This is a servo's output: it takes torque from the last pinion to the customer's horn. Heights are from the top of a fixed 5 mm post that carries it; a rib at the post's foot reaches -4.9 mm. The pinion (9 teeth, module 0.6, 25 degrees, shift +0.25) is 10.8 mm away, from -2.65 to 2.2, below its own 14.15 mm wheel. A potentiometer's 3 mm shaft, with flats 1.8 mm apart from -0.3 to 3, must follow without play. A 6.5 mm bush sits from 5.65 to 7.55, and a 6 x 1.2 O-ring above it in an 8.25 mm gland. The case ends at 9.8; from there a 25-tooth, 5.9 mm servo spline stands 4.1 mm proud and takes an M3 x 8 screw. Stops from 2.3 mm up and 4.8 mm out must halt it 97 degrees each way. Stall is 0.59 N m, with 32 N sideways at 17.5 mm. Splashes; 100,000 a year.

One moulding in PA6-GF30 joins wheel, shaft, stop lug and spline, so no joint carries the torque. Only the M3 thread is cut afterwards.

The wheel has 27 teeth and a 4.5 mm face for 590 / 8.1 = 73 N. It is cored from below round a long hub, whose socket runs on the post over about 3.7 mm. The journal is 6.4 mm, which leaves the nylon 0.1 mm in the bush to swell and warm. The neck above it squeezes the O-ring by 22%, and a cone leads the ring onto it.

The slot for the potentiometer is 1.76 mm on 1.8 mm flats, a press fit. Between it and the screw's hole 1.6 mm of solid plastic keeps water out.

At the spline's root, 5.3 mm round a 3 mm thread, stall twists the section to about 23 MPa. The lug on the wheel is 2.4 mm wide and reaches 6.8 mm out, 2 mm past the stops' inner ends.

The part in FreeCAD (millimetres):

```python
"""Output gear. Its origin is on the axis at the wheel's underside, 2.65 mm below the post's top.

Constants that end in _Z are heights above the servo's underside, where the post's top is at 28.
"""

import FreeCAD as App
import Part
from FreeCAD import Vector
from math import acos, cos, pi, radians, sin, tan

DRAFT = 0.6
LEAD_IN, INSIDE_R = 0.3, 0.3
MESH_4 = (0.6, 9, 27, 0.25, 25, 0.1, 0)  # last pinion and this wheel: module, teeth of each, profile shift, pressure angle, backlash off each (modules)
ADDENDUM, ROOT_FILLET_H = 0.95, 0.38  # modules
TIP_CLEARANCE = 0.09
END_PLAY, WHEEL_GAP = 0.15, 0.45  # over the output gear, which rests on the post; between wheels that overlap
GEAR_1_Z = 21.55
GEAR_1_FACE = 0.9
GEAR_2_FACE = 2
OUTPUT_FACE = 4.5
GEAR_2_Z = GEAR_1_Z + GEAR_1_FACE + WHEEL_GAP
OUTPUT_Z = GEAR_2_Z + GEAR_2_FACE + WHEEL_GAP
OUTPUT_WEB, OUTPUT_HUB_D, OUTPUT_HUB_Z, OUTPUT_RIM_D, COLLAR_D = 1.8, 7.8, 23.65, 11.4, 7
BUSH_PLAY, POST_PLAY = 0.1, 0.08  # on the diameter; the nylon journal has room to swell in the pressed bush
NECK_Z, NECK_LEAD_IN = 36.7, 0.5  # the neck for the shaft ring ends in a cone
SPLINE_TEETH, SPLINE_D, SPLINE_ROOT_D, SPLINE_TOP_Z, SPLINE_CHAMFER = 25, 5.9, 5.3, 41.9, 0.45
SPLINE_LAND = 0.16  # share of the pitch that is flat, at tip and root
SPLINE_CORNER_R = 0.001  # inner corners at the spline's foot; the draft widens them upwards
LUG_W, LUG_R, LUG_H = 2.4, 6.8, 2.6
HORN_SCREW_D = 3
HORN_THREAD_L, HORN_PILOT_D, HORN_PILOT_L = 7.6, 2.5, 9  # M3
BOSS_Z = 37.8
BUSH_BORE = 6.5
BUSH_Z = 33.65
BUSH_H = 1.9
POST_D = 5
POST_Z = 28
POT_SHAFT_D, POT_FLATS, POT_SHAFT_Z = 3, 1.8, 31
KEY_GRIP, KEY_RELIEF = 0.04, 0.2  # the output gear is tight on the flats and clear of the round


def edges_at(part, z):
    """The level edges at this height."""
    return [e for e in part.Edges if abs(e.CenterOfMass.z - z) < 0.001 and e.BoundBox.ZLength < 0.01]


def lean(height):
    """What the draft adds to a radius over this height."""
    return height * tan(radians(DRAFT))


def polar(r, angle, z=0):
    return Vector(r * cos(angle), r * sin(angle), z)


def tooth_outline(module, teeth, shift, pressure_angle, backlash):
    """Involute spur teeth with round roots; one tooth points along +X."""
    alpha = radians(pressure_angle)
    pitch_r = module * teeth / 2
    base_r = pitch_r * cos(alpha)
    tip_r = pitch_r + module * (ADDENDUM + shift)
    root_r = pitch_r - module * (ADDENDUM - shift) - TIP_CLEARANCE
    foot_r = max(root_r + ROOT_FILLET_H * module, base_r)
    base_half = (pi / 2 + 2 * shift * tan(alpha) - backlash) / teeth + tan(alpha) - alpha
    radii = [foot_r + (tip_r - foot_r) * share for share in (0, 0.15, 0.5, 1)]
    flank = [(r, base_half - tan(acos(base_r / r)) + acos(base_r / r)) for r in radii]
    step = 2 * pi / teeth
    edges = []
    for k in range(teeth):
        rising = [polar(r, k * step - half) for r, half in flank]
        falling = [polar(r, k * step + half) for r, half in flank]
        for points in (rising, falling):
            curve = Part.BSplineCurve()
            curve.interpolate(points)
            edges.append(curve.toShape())
            if points is rising:
                edges.append(Part.Arc(rising[-1], polar(tip_r, k * step), falling[-1]).toShape())
        edges.append(Part.Arc(falling[0], polar(root_r, (k + 0.5) * step), polar(foot_r, (k + 1) * step - flank[0][1])).toShape())
    return Part.Face(Part.Wire(edges))


def wheel_outline(mesh):
    module, _, teeth, shift, pressure_angle, _, backlash = mesh
    return tooth_outline(module, teeth, -shift, pressure_angle, backlash)


def spline_outline(z, inset):
    """The serration of the 25T servo spline, drawn in by the inset, with round inner corners."""
    step, land = 2 * pi / SPLINE_TEETH, SPLINE_LAND / 2
    corners = [(SPLINE_D, -land), (SPLINE_D, land), (SPLINE_ROOT_D, 0.5 - land), (SPLINE_ROOT_D, 0.5 + land)]
    points = [polar(d / 2, (k + share) * step, z) for k in range(SPLINE_TEETH) for d, share in corners]
    count = len(points)
    inward = [Vector(0, 0, 1).cross(points[(i + 1) % count] - points[i]).normalize() for i in range(count)]
    bends = []
    for i, point in enumerate(points):
        before, after = inward[i - 1], inward[i]
        middle = before + after
        if i % 4 < 2:  # tip
            bends.append([point + middle * (inset / (1 + before.dot(after)))])
        else:  # root
            bends.append([point + before * inset, point + middle * (inset / middle.Length), point + after * inset])
    edges = []
    for i, bend in enumerate(bends):
        if len(bend) == 3:
            edges.append(Part.Arc(*bend).toShape())
        edges.append(Part.LineSegment(bend[-1], bends[(i + 1) % count][0]).toShape())
    return Part.Wire(edges)


def key(d, flats, z, height):
    """A round with two flats."""
    box = Part.makeBox(2 * d, flats, height, Vector(-d, -flats / 2, z))
    return Part.makeCylinder(d / 2, height, Vector(0, 0, z)).common(box)


def tapered_key(d, flats, z, height, taper):
    """The same, narrowing upwards on all sides."""
    inset = height * tan(radians(taper))
    low, high = flats / 2, flats / 2 - inset
    side = Part.makePolygon([Vector(-d, -low, z), Vector(-d, low, z), Vector(-d, high, z + height),
                             Vector(-d, -high, z + height), Vector(-d, -low, z)])
    wedge = Part.Face(side).extrude(Vector(2 * d, 0, 0))
    return Part.makeCone(d / 2, d / 2 - inset, height, Vector(0, 0, z)).common(wedge)


tapped = True

hub_z, post_z, collar_z, gland_z, neck_z, spline_z, top_z = (
    z - OUTPUT_Z for z in (OUTPUT_HUB_Z, POST_Z, BUSH_Z - END_PLAY, BUSH_Z + BUSH_H, NECK_Z, BOSS_Z, SPLINE_TOP_Z))
web_z, journal_r, socket_r = OUTPUT_FACE - OUTPUT_WEB, (BUSH_BORE - BUSH_PLAY) / 2, (POST_D + POST_PLAY) / 2

spline = Part.makeLoft([spline_outline(spline_z, SPLINE_CORNER_R), spline_outline(top_z, lean(top_z - spline_z))], True, True)
spline = spline.common(Part.makeCone(SPLINE_D / 2 - SPLINE_CHAMFER + top_z, SPLINE_D / 2 - SPLINE_CHAMFER, top_z))

# Wheel, cored from below round its long hub, with the stop lug on top
part = wheel_outline(MESH_4).extrude(Vector(0, 0, OUTPUT_FACE))
part = part.cut(Part.makeCylinder(OUTPUT_RIM_D / 2, web_z))
hub = Part.makeCone(OUTPUT_HUB_D / 2 - lean(web_z - hub_z), OUTPUT_HUB_D / 2, web_z - hub_z, Vector(0, 0, hub_z))
part = part.fuse(hub).removeSplitter()
part = part.makeFillet(INSIDE_R, edges_at(part, web_z))
part = part.fuse(Part.makeBox(LUG_R, LUG_W, LUG_H, Vector(-LUG_R, -LUG_W / 2, OUTPUT_FACE))).removeSplitter()

# Collar, journal in the bush, and the polished neck, whose cone opens the shaft ring
profile = [(0, OUTPUT_FACE), (COLLAR_D / 2 + lean(collar_z - OUTPUT_FACE), OUTPUT_FACE), (COLLAR_D / 2, collar_z),
           (journal_r, collar_z), (journal_r, gland_z), (journal_r - lean(neck_z - gland_z), neck_z),
           (SPLINE_D / 2 + lean(spline_z - neck_z), neck_z + NECK_LEAD_IN), (SPLINE_D / 2 + lean(NECK_LEAD_IN), spline_z),
           (0, spline_z), (0, OUTPUT_FACE)]
shaft = Part.Face(Part.makePolygon([Vector(x, 0, z) for x, z in profile])).revolve(Vector(0, 0, 0), Vector(0, 0, 1), 360)
part = part.fuse(shaft).removeSplitter()
part = part.fuse(spline).removeSplitter()

# Socket on the post, with the same draft, and the slot that grips the potentiometer's flats
mouth_r = socket_r + lean(post_z - hub_z)
part = part.cut(Part.makeCone(mouth_r, socket_r, post_z - hub_z, Vector(0, 0, hub_z)))
part = part.cut(Part.makeCone(mouth_r + LEAD_IN / 2, mouth_r - LEAD_IN / 2, 2 * LEAD_IN, Vector(0, 0, hub_z)))
slot_d, slot_flats = POT_SHAFT_D + KEY_RELIEF, POT_FLATS - KEY_GRIP
part = part.cut(key(slot_d, slot_flats, post_z, POT_SHAFT_Z - POST_Z + LEAD_IN))
part = part.cut(tapered_key(slot_d + LEAD_IN, slot_flats + LEAD_IN, post_z, 2 * LEAD_IN, 30))

# M3 thread for the horn screw
part = part.cut(Part.makeCone(HORN_PILOT_D / 2 - lean(HORN_PILOT_L), HORN_PILOT_D / 2, HORN_PILOT_L, Vector(0, 0, top_z - HORN_PILOT_L)))
if tapped:
    part = part.cut(Part.makeCylinder(HORN_SCREW_D / 2, HORN_THREAD_L, Vector(0, 0, top_z - HORN_THREAD_L)))

result = part
Part.show(result)
```
